Inside a machine's stand, four service units need a shelf 700 mm above the floor. Datum: middle of the shelf's front edge, y to the rear.

| Unit | Mass | Centre x, y | M6 screws from centre |
|---|---|---|---|
| Charging supply | 48 kg | -240, 358 | ±208, ±148 |
| Heat exchanger | 7.6 kg | 60, 383 | ±63, ±58 |
| Gas bottle | 12 kg | 370, 423 | ±68, ±68 |
| Battery unit | 11 kg | -320, 118 | ±128, ±58 |

- Unit feet are 5 mm thick; screws are 14 mm long and go in from above.
- Side frames stand at x ±480; the front plate is at y 0 and the rear panel beyond y 528.
- Cables and hoses rise past the shelf within x ±146, y 85 to 181.
- 100 a year, indoors.

The shelf carries 79 kg across a gap of 960 mm. I make it a flat 10 mm plate, welded to the side frames at its ends, so it also braces them.

Taken as simply supported, with only the 418 mm of depth left beside the cable opening, it sees 775 × 960 / 8 / 6,967 = 13 MPa from the units and sags about 1.2 mm; its own weight adds half as much again. A thinner folded tray could carry this too. The 10 mm plate, though, gives each M6 screw 9 mm of thread, so the units are fixed from above with no nuts to hold underneath.

One opening, 300 by 110 mm at y 133, passes all the lines. Its corners are 10 mm, which leaves 3.3 mm clear; 30 mm corners would cut up to 4.7 mm into the lines' space, where a cable would chafe on the steel edge. Laser cutting gives the outline and opening. The sixteen holes are drilled in a jig and tapped through, and paint follows the welding.

The model, in build123d:

```python
"""Lower shelf. The origin lies on the floor, 1567 mm in front of the middle of the shelf's front edge."""

import functools
import math
from dataclasses import dataclass, replace
from build123d import *

Z = Vector(0, 0, 1)
CAP = "ISO4762"
BUTTON = "ISO7380"
FLUSH = "ISO10642"
STUD = "ROD"
WOOD = "WOOD"
DOWEL = "ISO2338"
STANDOFF = "male-female hexagon standoff"
PITCH = {3: 0.5, 4: 0.7, 5: 0.8, 6: 1, 8: 1.25, 10: 1.5, 12: 1.75, 16: 2, 20: 2.5}
CAP_HEAD = {3: 5.5, 4: 7, 5: 8.5, 6: 10, 8: 13, 10: 16, 12: 18, 16: 24, 20: 30}
BUTTON_HEAD = {3: 5.7, 4: 7.6, 5: 9.5, 6: 10.5, 8: 14, 10: 17.5}
STANDOFF_STUB = {3: 6, 5: 8, 6: 10}
PLINTH_Y = (1455, 2105)
FRONT_PLATE_Y = 1527
FRONT_PLATE_T = 40
FRAME_HALF = 500
SIDE_FRAME_T = 20
SHELVES_Z = (700, 1750)
SHELF_T = 10
DUCT_AT = (0, 1700)
UNIT_FOOT_T = 5


def level(z):
    return Plane.XY.offset(z)


def rod(at, way, d, length):
    return Solid.make_cylinder(d / 2, length, Plane(Vector(at), z_dir=way))


def grid(us, vs):
    return [(u, v) for u in us for v in vs]


def pair(half, middle=0):
    return middle - half, middle + half


def bend_at(a, b, c, r):
    """Four points on the arc of radius r that rounds the corner b."""
    u, v = (a - b).normalized(), (c - b).normalized()
    half = math.acos(u.dot(v)) / 2
    centre, start = b + (u + v).normalized() * (r / math.sin(half)), b + u * (r / math.tan(half))
    sweep = math.copysign(180 - 2 * math.degrees(half), v.cross(u).Z)
    return [centre + (start - centre).rotate(Axis.Z, sweep * k / 3) for k in range(4)]


def runs_of(points, wall=0, closed=False):
    """Straights (two points) and arcs (four) of the line through (u, v, corner radius), moved to its left by wall."""
    ps, n = [Vector(p[0], p[1]) for p in points], len(points)
    normals = [Z.cross(ps[(k + 1) % n] - ps[k]).normalized() for k in range(n if closed else n - 1)]
    sides = [(normals[k - 1], normals[k]) if closed else (normals[max(k - 1, 0)], normals[min(k, n - 2)]) for k in range(n)]
    ps = [p + (a + b) * (wall / (1 + a.dot(b))) for p, (a, b) in zip(ps, sides)]
    corners = [bend_at(ps[k - 1], ps[k], ps[(k + 1) % n], points[k][2] - math.copysign(wall, a.cross(b).Z)) if points[k][2:] and points[k][2] else [ps[k]] for k, (a, b) in enumerate(sides)]
    runs = []
    for k, corner in enumerate(corners):
        runs += [corner] * (len(corner) > 1)
        if (closed or k < n - 1) and (corner[-1] - corners[(k + 1) % n][0]).length > 1e-6:
            runs.append([corner[-1], corners[(k + 1) % n][0]])
    return runs


def edges_of(runs):
    return [Edge.make_line(*r) if len(r) == 2 else Edge.make_three_point_arc(r[0], r[1], r[3]) for r in runs]


def outline(points):
    """The face inside the corners (u, v) or (u, v, radius)."""
    face = Face(Wire(edges_of(runs_of(points, closed=True))))
    return face if face.normal_at().Z > 0 else -face


def rect(us, vs, r=0):
    return outline([(us[0], vs[0], r), (us[1], vs[0], r), (us[1], vs[1], r), (us[0], vs[1], r)])


def turned(points, angle=360):
    """The body that the outline of (r, z, corner radius) sweeps about z."""
    return Solid.revolve(Plane.XZ * outline(points), angle, Axis.Z)


@dataclass(frozen=True)
class Screws:
    """Like screws. A seat is the point under a head and the way out of the work; grip is what the shank passes before its thread bites."""

    kind: str
    d: int
    length: int
    grip: float
    seats: tuple

    def __add__(self, other):
        return replace(self, seats=self.seats + other.seats)

    def at(self, *frames):
        return replace(self, seats=tuple(((f * Pos(p)).position, (f * Pos(out)).position - f.position) for f in frames for p, out in self.seats))

    def within(self, frame):
        return self.at(frame.inverse())

    def both_sides(self):
        return self + replace(self, seats=tuple((Vector(-p.X, p.Y, p.Z), Vector(-out.X, out.Y, out.Z)) for p, out in self.seats))

    def topped(self, kind, length, grip):
        """The screws that go into these standoffs."""
        return Screws(kind, self.d, length, grip, tuple((p + out * (self.length + grip), out) for p, out in self.seats))

    @property
    def places(self):
        return [Plane(p, z_dir=out).location for p, out in self.seats]

    @property
    def nuts(self):
        """Where nuts stand, on the far side of the grip."""
        return [Plane(p - out * self.grip, z_dir=-out).location for p, out in self.seats]

    @property
    def name(self):
        return f"{self.kind} {'M' * (self.kind not in (WOOD, DOWEL))}{self.d}x{self.length}"

    @property
    def thread_end(self):
        return (STANDOFF_STUB[self.d] if self.kind == STANDOFF else self.length) + 2 * PITCH[self.d]

    @property
    def screw(self):
        return fastener(self.kind, self.d, self.length)


def screws(kind, d, length, grip, plane, points, out=1):
    """Heads on these points of a plane; with out = -1 they lie on its far side."""
    return Screws(kind, d, length, grip, tuple((plane.from_local_coords(p), plane.z_dir * out) for p in points))


def tap(*sets, through=0):
    """Tapped holes, drilled two pitches past the thread, or tapped right through a wall of that thickness."""
    for s in sets:
        r, core, end = s.d / 2, (s.d - PITCH[s.d]) / 2, s.thread_end
        floor = [(0, -s.grip - through - 1), (r, -s.grip - through - 1)] if through else [(0, -end - 2 * PITCH[s.d]), (core, -end - 2 * PITCH[s.d]), (core, -end), (r, -end)]
        hole = turned([*floor, (r, 1 - s.grip), (0, 1 - s.grip)])
        add([at * hole for at in s.places], mode=Mode.SUBTRACT)


@functools.cache
def fastener(kind, d, length):
    r = d / 2
    tip = [(0, -length), (r - 0.5, -length), (r, 0.5 - length)]
    with BuildPart() as screw:
        if kind == STANDOFF:
            with BuildSketch():
                RegularPolygon(CAP_HEAD[d] / 2, 6, major_radius=False)
            extrude(amount=length)
            add(rod((0, 0, 0), -Z, d, STANDOFF_STUB[d]))
            add(rod((0, 0, length), -Z, d, min(length - 2, 2.5 * d)), mode=Mode.SUBTRACT)
            return screw.part
        if kind == DOWEL:
            add(rod((0, 0, 0), Z, d, length))
            chamfer(screw.edges().filter_by(GeomType.CIRCLE), d / 10)
            return screw.part
        if kind == CAP:
            head = [(r, 0), (CAP_HEAD[d] / 2, 0), (CAP_HEAD[d] / 2, 0.9 * d), (CAP_HEAD[d] / 2 - 0.1 * d, d), (0, d)]
        elif kind == BUTTON:
            head = [(r, 0), (BUTTON_HEAD[d] / 2, 0), (BUTTON_HEAD[d] / 2, 0.1 * d), (0.7 * d, 0.38 * d), (0.4 * d, 0.55 * d), (0, 0.55 * d)]
        else:
            rim = {FLUSH: 1.12 * d, WOOD: d}.get(kind, r)
            head = [(r, r - rim)] * (rim > r) + [(rim, 0), (0, 0)]
        add(turned(tip + head))
        if kind != STUD:
            with BuildSketch(level(head[-1][1])):
                RegularPolygon((0.4 if kind == CAP else 0.28) * d, 6, major_radius=False)
            extrude(amount=-0.45 * d, mode=Mode.SUBTRACT)
    return screw.part


def frame(origin, x, z):
    return Plane(Vector(origin), x_dir=x, z_dir=z).location


def feet(width, depth, d, length):
    """Four screws in the corners of a unit's foot."""
    return screws(CAP, d, length, UNIT_FOOT_T, level(UNIT_FOOT_T), grid(pair(width / 2 - 2 * d), pair(depth / 2 - 2 * d)))


FRAME_Y = (FRONT_PLATE_Y + FRONT_PLATE_T, PLINTH_Y[1] - 10)
FRAME_X = FRAME_HALF - SIDE_FRAME_T
BATTERY_FEET = feet(280, 140, 6, 14)
CHARGER_FEET = feet(440, 320, 6, 14)
COOLER_FEET = feet(150, 140, 6, 14)
BOTTLE_FEET = feet(160, 160, 6, 14)
CHARGER, COOLER, BOTTLE, BATTERY = [Pos(x, y, SHELVES_Z[0]) for x, y in ((-240, 1925), (60, 1950), (370, 1990), (-320, 1685))]
LOWER_UNIT_SCREWS = CHARGER_FEET.at(CHARGER) + COOLER_FEET.at(COOLER) + BOTTLE_FEET.at(BOTTLE) + BATTERY_FEET.at(BATTERY)


def shelf_outline():
    """The opening's corners are small, to stay clear of the cables and hoses."""
    return rect(pair(FRAME_X), FRAME_Y) - rect(pair(150, DUCT_AT[0]), pair(55, DUCT_AT[1]), 10)


with BuildPart() as shelf:
    with BuildSketch(level(SHELVES_Z[0])):
        add(shelf_outline())
    extrude(amount=-SHELF_T)
    tap(LOWER_UNIT_SCREWS, through=SHELF_T)

result = shelf.part
```
